We need the nut that holds the plunger in a syrup pump's barrel. Heights are from the barrel's top end.

The barrel is 26.6 mm outside there, with a 29 mm thread of 3 mm pitch, two turns, starting 12.2 mm down. Its mouth is 23.8 mm wide. A cap that must stay free to turn ends 15.8 mm down. The plunger is a 9.525 mm tube that slides 77 mm and swivels through your part, which guides it. Two stops set that stroke: a 12.7 mm clip on the tube must meet you 4 mm below the datum, and the knob's 14 mm sleeve must land 2 mm above it.

The clip presses up with 19 N at rest; the knob can land with 200 N. Staff undo the nut nightly, by hand and wet. There are no unscrewing cores in our shop. Make it for 30,000 pumps a year.

The two stop heights fix the middle of the part: a guide 6 mm long, from 2 mm above the barrel's end to 4 mm below it. Its hole gives the tube 0.2 mm a side at the top and widens slightly downwards for the core's draft. The 2 mm roof rests on the barrel's end, which takes the knob's 200 N; the roof's bending needs a test.

I mould it in polypropylene, parted at the open end, and strip the thread off the core. That needs a shallow ridge: 27.8 mm across, it catches the barrel's thread by 0.6 mm a side over two turns, enough for a 19 N spring. A plain bore above the ridge centres the nut on the barrel with 0.2 mm a side. The nut is 17 mm high, which leaves 0.8 mm over the cap. Eight flutes, up to 1.7 mm deep and open at the top, give wet fingers a hold and draw with the mould.

The part in CadQuery (millimetres):

```python
"""Locking collar, open end down at z = 0; the barrel's top end is at z = 15.

CYLINDER_L, TOP_THREAD_Z and COLLAR_Z are heights from the bottom end of the barrel (the cylinder).
"""

import math
import cadquery as cq

PLAY = 0.2  # a side, where mouldings run on each other
DRAFT = 1
FLANK = 30  # of the moulded threads
EDGE = 0.6  # radius of small edges and inside corners
CYLINDER_L = 285
TOP_D, TOP_THREAD_D, TOP_PITCH, TOP_TURNS, TOP_THREAD_Z = 26.6, 29, 3, 2, 272.8  # the cap drops over this thread
COLLAR_D, COLLAR_TOP_D, COLLAR_H = 36.4, 34, 17
FLUTES, FLUTE_Z, FLUTE_R, FLUTE_END_R, FLUTE_DEPTH, FLUTE_LEAN = 8, 4, 20, 2.5, 1.8, 2.5
COLLAR_ROOF, COLLAR_BORE, COLLAR_BORE_L, COLLAR_THREAD_D = 2, 29.3, 10, 27.8
GUIDE_D, GUIDE_L = 13.5, 6
COLLAR_Z = CYLINDER_L + COLLAR_ROOF - COLLAR_H
TUBE_D = 9.525


def slope(length, angle=DRAFT):
    return length * math.tan(math.radians(angle))


def thread(wall_d, crest_d, pitch, z, turns):
    """A right-hand ridge that starts on +X at height z and runs out into the wall at both ends."""
    sunk = math.copysign(0.2, wall_d - crest_d)
    foot, land = wall_d / 2 + 2 * sunk, pitch / 8
    base = land + slope(abs(crest_d / 2 - foot), FLANK)

    def section(turn, crest):
        corners = [(foot, 0, -base), (crest + sunk / 4, 0, -land), (crest, 0, land), (foot, 0, base)]
        wire = cq.Wire.makePolygon([cq.Vector(*c) for c in corners], close=True)
        return wire.moved(cq.Location(cq.Vector(0, 0, z + pitch * turn), cq.Vector(0, 0, 1), 360 * turn))

    helix = cq.Wire.makeHelix(pitch, pitch * turns, crest_d / 2, cq.Vector(0, 0, z))
    ridge = cq.Workplane(obj=cq.Solid.sweep(section(0, crest_d / 2), [], helix, True, True))
    for end, run_out in ((0, -0.05), (turns, 0.05)):
        ridge = ridge.union(
            cq.Workplane(obj=cq.Solid.makeLoft([section(end, crest_d / 2), section(end + run_out, foot - sunk)]))
        )
    return ridge


roof, hole, pilot = COLLAR_H - COLLAR_ROOF, TUBE_D / 2 + PLAY, TOP_D / 2 + PLAY
below = TOP_PITCH / 4 + slope((TOP_THREAD_D - COLLAR_THREAD_D) / 2, FLANK) + 0.03  # its ridge bears under the cylinder's

points = [
    (COLLAR_BORE / 2 + slope(COLLAR_BORE_L), 0),
    (COLLAR_D / 2 + slope(FLUTE_Z), 0),
    (COLLAR_D / 2, FLUTE_Z),
    (COLLAR_TOP_D / 2, COLLAR_H),
    (hole, COLLAR_H),
    (hole + slope(GUIDE_L), COLLAR_H - GUIDE_L),  # guide
    (GUIDE_D / 2, COLLAR_H - GUIDE_L),
    (GUIDE_D / 2 + 0.1, roof),
    (pilot, roof),
    (pilot + 0.1, COLLAR_BORE_L + 1),
    (COLLAR_BORE / 2, COLLAR_BORE_L),
]
section = (
    cq.Sketch()
    .polygon(points + points[:1])
    .vertices(cq.selectors.NearestToPointSelector((COLLAR_TOP_D / 2, COLLAR_H, 0)))
    .fillet(EDGE)
    .reset()
    .vertices(cq.selectors.NearestToPointSelector((GUIDE_D / 2 + 0.1, roof, 0)))
    .fillet(EDGE)
    .reset()
)
collar = cq.Workplane("XZ").placeSketch(section).revolve(360, (0, 0, 0), (0, 1, 0))

flute = (
    cq.Workplane("XY")
    .center(FLUTE_R, 0)
    .circle(FLUTE_R)
    .extrude(COLLAR_H)
    .faces("<Z")
    .edges()
    .fillet(FLUTE_END_R)
    .rotate((0, 0, 0), (0, 1, 0), -FLUTE_LEAN)
    .translate((COLLAR_D / 2 - FLUTE_DEPTH, 0, FLUTE_Z))
)
for i in range(FLUTES):
    collar = collar.cut(flute.rotate((0, 0, 0), (0, 0, 1), 360 * i / FLUTES))

collar = collar.union(
    thread(COLLAR_BORE + slope(COLLAR_BORE_L), COLLAR_THREAD_D, TOP_PITCH, TOP_THREAD_Z - COLLAR_Z - below, TOP_TURNS)
)

result = collar
```
